The nose of a camera quadcopter holds the camera and two radio antennas and takes a blow from ahead in a crash. Datum: midway between two posts 25 mm apart, on the lower plate. The posts are 3.5 mm thick and rise 24.5 mm to the upper plate; the lower plate is 1.5 mm thick and ends just ahead of them. An M2 screw from below, through the plate, holds each post. The camera is 20 mm wide with two M2 threads in each side, 5.8 mm apart; the lower pair sits 4.7 mm aft and 11.5 mm up. Its tilt must adjust from 12 to 22° and hold. The antennas are 144 mm rods with a 6.4 mm hub and a 1 mm lead at mid-length, to be set at right angles, one upright. Propellers sweep 50.8 mm round points 77 mm to each side and 18.2 mm aft. Need: 400 a year. The shop's printers take only rigid plastics.

A part that must grip, flex and bounce calls for TPU, and as the shop cannot print it, it is moulded. Slides form the plate's slot, the camera holes, the level cradle, and the upright cradle's tie grooves and lead slot.

Sleeves bored 3.35 mm squeeze the 3.5 mm posts and fill the height between the plates, so nothing rattles. A tongue 1.2 mm thick runs under the lower plate, and a faceted chin stands 8.8 mm ahead of the posts.

The camera sits between 3 mm cheeks, 20.2 mm apart. The lower screws are the pivot. The upper ones run in short straight slots that stop the tilt at 10 and 25°, and tightening them clamps it. Over that range the screws' arc bows by only 0.05 mm, which the slots' play takes up.

Each antenna hub is pressed into a 6.25 mm cradle, slit 1.4 mm wide from end to end so that its lead can enter. The level cradle is under the plate. The upright one stands 17.6 mm to the left, 3.7 mm clear of the propeller, with grooves for two cable ties.

The model, in CadQuery:

```python
"""Nose. Camera cheeks, chin bumper and the cradles of both dipoles.
x to the left, y aft, z up. The origin lies 73.2 mm aft of the brief's datum and 3 mm above it."""

from math import acos, atan2, cos, hypot, radians, sin
import cadquery as cq

SIDES = (1, -1)
M2 = 2
M2_CLEAR = 2.2
PLATE_T = 1.5
ARM_T = 3
NOSE_POST = (12.5, -73.2)
POST_L = 20
NOSE_POST_L = POST_L + PLATE_T + ARM_T
SLEEVE_R, SLEEVE_BORE = 2.9, 3.35  # the soft sleeves grip their standoffs and reach from plate to plate
NOSE_EDGE = -74.5
BOTTOM_Z, TOP_Z = -ARM_T - PLATE_T, PLATE_T + POST_L
CAM_W = 20
CAM_SCREWS = 5.8
CAM_PIVOT = (-68.5, 8.5)
CAM_RANGE = (10, 25)
CHEEK_IN, CHEEK_X, CHEEK_REAR, UNDER_T, PLATE_PLAY = CAM_W / 2 + 0.1, 13.1, -60.5, 1.2, 0.15
CAM_SEAT_X, CAM_SEAT_D = CHEEK_X - 0.5, 4.2
WAIST_Z, WAIST_R = (14, 16), 2.6
CHIN_TOP, SCOOP_X, SCOOP_R, SCOOP_DEPTH = 2.2, 7.2, 2.6, 1.3
CHIN_EDGE = [(2.8, -82), (6.1, -79.8), (11.3, -78.9)]
CHIN = [(BOTTOM_Z - UNDER_T, [(2.8, -78.4), (6.1, -76.8), (11.3, -76)]), (-ARM_T, CHIN_EDGE), (0.3, CHIN_EDGE),
        (CHIN_TOP, [(4.8, -79.5), (6.6, -78.8), (10.8, -77.4)])]  # height, corners of the left half
CRADLE_BORE = 6.25
UPRIGHT_AT, LEVEL_AT = (17.6, -59.4, 14.3), (0, -65.4, -8.7)
CRADLE_R, CRADLE_Z, CRADLE_SLIT, HOLDER_R, LEVEL_HALF = 5.1, (3.2, 23.2), 1.4, 4.4, 12.6
LEAD_WINDOW = 4
TIE_Z, TIE_W, TIE_T, TIE_R, TIE_PLAY = (7.2, 18.7), 1.8, 0.8, 4.7, 0.2
TIE_CORNER = (-4.1, -3.9, 0.6)  # where the ties pass through the cheek


def both(*places):
    """Places on the left side, and their twins on the right."""
    return [(s * p[0], *p[1:]) for p in places for s in SIDES]


def whole(half):
    """A closed outline from its left half, front to rear."""
    return half + [(-x, y, r) for x, y, r in half[::-1] if x]


def contour(plane, circles):
    """The outline of a band laid anticlockwise round circles (x, y, r); a negative radius is a hollow."""
    spans = []
    for (x0, y0, r0), (x1, y1, r1) in zip(circles, circles[1:] + circles[:1]):
        a = atan2(y1 - y0, x1 - x0) - acos((r0 - r1) / hypot(x1 - x0, y1 - y0))
        spans.append(((x0 + r0 * cos(a), y0 + r0 * sin(a)), (x1 + r1 * cos(a), y1 + r1 * sin(a))))
    path = plane.moveTo(*spans[0][0])
    for (_, b), (c, _) in zip(spans, spans[1:] + spans[:1]):
        path = path.lineTo(*b).tangentArcPoint(c, relative=False)
    return path.close()


# front end of the lower plate
BOTTOM_OUTLINE = whole([(7.6, NOSE_EDGE - 2, -2), (*NOSE_POST, SLEEVE_R)])


def tie_loop(grow=0):
    """The way of a tie round the upright cradle."""
    return [(0, 0, TIE_R + grow), (*TIE_CORNER[:2], TIE_CORNER[2] + grow)]


floor, under = -ARM_T, BOTTOM_Z - UNDER_T
bore, (post_x, post_y) = CRADLE_BORE / 2, NOSE_POST

# left cheek with its waisted sleeve
sleeve = (
    cq.Workplane("XZ", origin=(post_x, post_y, 0))
    .polyline([(0, floor), (SLEEVE_R, floor), (SLEEVE_R, WAIST_Z[0]), (WAIST_R, WAIST_Z[1]), (WAIST_R, TOP_Z), (0, TOP_Z)])
    .close()
    .revolve(360, (0, 0), (0, 1))
)
cheek = (
    cq.Workplane("YZ", origin=(CHEEK_IN, 0, 0))
    .polyline([(post_y, floor), (CHEEK_REAR - 2.2, floor), (CHEEK_REAR, floor + 2.2), (CHEEK_REAR, TOP_Z), (post_y, TOP_Z)])
    .close()
    .extrude(CHEEK_X - CHEEK_IN)
)
gusset = (
    cq.Workplane(origin=(0, 0, floor))
    .polyline([(CHEEK_X - 1, post_y), (post_x + 1.8, post_y + 1.7), (CHEEK_X - 1, post_y + 4.6)])
    .close()
    .extrude(TOP_Z - floor)
)
outboard = cq.Workplane(origin=(CHEEK_IN, post_y, 0)).box(40, 40, 80, centered=(False, True, True))
dimple = (  # triangular dimple
    cq.Workplane("YZ", origin=(CHEEK_X, -65.7, 1.4))
    .transformed(rotate=(0, 0, 90))
    .polygon(3, 2 * 2.7)
    .extrude(-0.9, taper=30)
)
nose = sleeve.union(cheek).union(gusset).intersect(outboard).cut(dimple).mirror("YZ", union=True)

# chin bumper, faceted, with a scoop on each side of the beak
sections = []
for z, corners in CHIN:
    half = [*corners, (post_x - 0.7, NOSE_EDGE)]
    outline = half + [(-x, y) for x, y in half[::-1]]
    sections.append(cq.Wire.makePolygon([cq.Vector(x, y, z) for x, y in outline], close=True))
scoops = (
    cq.Workplane("XZ", origin=(0, NOSE_EDGE, 0))
    .pushPoints(both((SCOOP_X, CHIN_TOP - SCOOP_DEPTH + SCOOP_R)))
    .circle(SCOOP_R)
    .extrude(10)
)
nose = nose.union(cq.Workplane(obj=cq.Solid.makeLoft(sections, True))).cut(scoops)

# tongue under the plate, with the level dipole's cradle, slit from end to end
tongue = cq.Workplane(origin=(0, post_y, under)).slot2D(2 * post_x + 2 * SLEEVE_R, 2 * SLEEVE_R).extrude(UNDER_T)
y, z = LEVEL_AT[1:]
holder = (
    cq.Workplane("YZ")
    .moveTo(y - HOLDER_R, z)
    .lineTo(y - HOLDER_R, under)
    .lineTo(post_y, under)
    .lineTo(post_y, BOTTOM_Z)
    .lineTo(y + 9, BOTTOM_Z)
    .lineTo(y + 9, under)
    .radiusArc((y + HOLDER_R, z), -5)
    .threePointArc((y, z - HOLDER_R), (y - HOLDER_R, z))
    .close()
    .extrude(LEVEL_HALF, both=True)
)
level_bore = cq.Workplane("YZ", origin=LEVEL_AT).circle(bore).extrude(LEVEL_HALF + 1, both=True)
level_slit = (
    cq.Workplane("YZ", origin=LEVEL_AT)
    .transformed(rotate=(0, 0, -45))
    .center(HOLDER_R, 0)
    .rect(2 * HOLDER_R, CRADLE_SLIT)
    .extrude(LEVEL_HALF + 1, both=True)
)
nose = nose.union(tongue).union(holder.cut(level_bore).cut(level_slit))
# the lead comes along the slit and is turned into this window, which locks the dipole
nose = nose.cut(cq.Workplane(origin=(0, y + 6, z)).box(LEAD_WINDOW, 12, 12))
plate = (  # slot for the bottom plate
    contour(cq.Workplane(origin=(0, 0, BOTTOM_Z)), [(x, y, r + PLATE_PLAY) for x, y, r in BOTTOM_OUTLINE])
    .extrude(PLATE_T)
    .union(cq.Workplane(origin=(0, NOSE_EDGE, BOTTOM_Z)).box(40, 30, PLATE_T, centered=(True, False, False)))
)
nose = nose.cut(plate)

# upright dipole's cradle on the left cheek
x, y, z = UPRIGHT_AT
web = y + TIE_CORNER[1] - TIE_CORNER[2]
cradle = (
    cq.Workplane(origin=(x, y, CRADLE_Z[0]))
    .circle(CRADLE_R)
    .extrude(CRADLE_Z[1] - CRADLE_Z[0])
    .faces(">Z")
    .edges()
    .fillet(1.2)
)
bracket = (
    cq.Workplane(origin=(0, 0, CRADLE_Z[0]))
    .polyline([(CHEEK_X - 1, web), (x - 2, web), (x - 2, y), (CHEEK_X - 1, CHEEK_REAR)])
    .close()
    .extrude(TOP_Z - 1 - CRADLE_Z[0])
)
nose = (
    nose.union(cradle.union(bracket))
    .cut(cq.Workplane(origin=UPRIGHT_AT).circle(bore).extrude(15, both=True))
    .cut(cq.Workplane(origin=UPRIGHT_AT).box(CRADLE_R + 1, CRADLE_SLIT, 30, centered=(False, True, True)))
    # the lead is turned from the slit into this slot
    .cut(cq.Workplane(origin=(x, y + 0.2, z)).box(2 * CRADLE_R + 2, CRADLE_R + 1, 2, centered=(True, False, True)))
)
for level in TIE_Z:  # grooves for the ties
    groove = contour(cq.Workplane(origin=(x, y, level)), tie_loop(TIE_T + 2 * TIE_PLAY))
    groove = contour(groove, tie_loop()).extrude(TIE_W / 2 + TIE_PLAY, both=True)
    nose = nose.cut(groove)

# standoff bores, screw holes, camera pivot and tilt slots
posts = cq.Workplane(origin=(0, 0, floor)).pushPoints(both(NOSE_POST))
nose = nose.cut(posts.circle(SLEEVE_BORE / 2).extrude(NOSE_POST_L))
screws = cq.Workplane(origin=(0, 0, floor)).pushPoints(both(NOSE_POST))
nose = nose.cut(screws.circle(M2_CLEAR / 2).extrude(5, both=True))
seats = [(s * (CAM_SEAT_X + 1.2), 1.2, CAM_SEAT_D, CAM_SEAT_D) for s in SIDES]
for at, reach, d, ends in ((0, 20, M2 + 0.1, M2 + 0.02), *seats):
    # through both cheeks, where the slot's ends stop the tilt; then a seat for each head
    tilt = (
        cq.Workplane("YZ", origin=(at, *CAM_PIVOT))
        .circle(d / 2)
        .polarArray(CAM_SCREWS - 0.03, 90 - sum(CAM_RANGE) / 2, 360, 1)
        .slot2D(CAM_SCREWS * radians(CAM_RANGE[1] - CAM_RANGE[0]) + ends, d, 90)
        .extrude(reach, both=True)
    )
    nose = nose.cut(tilt)

result = nose
```
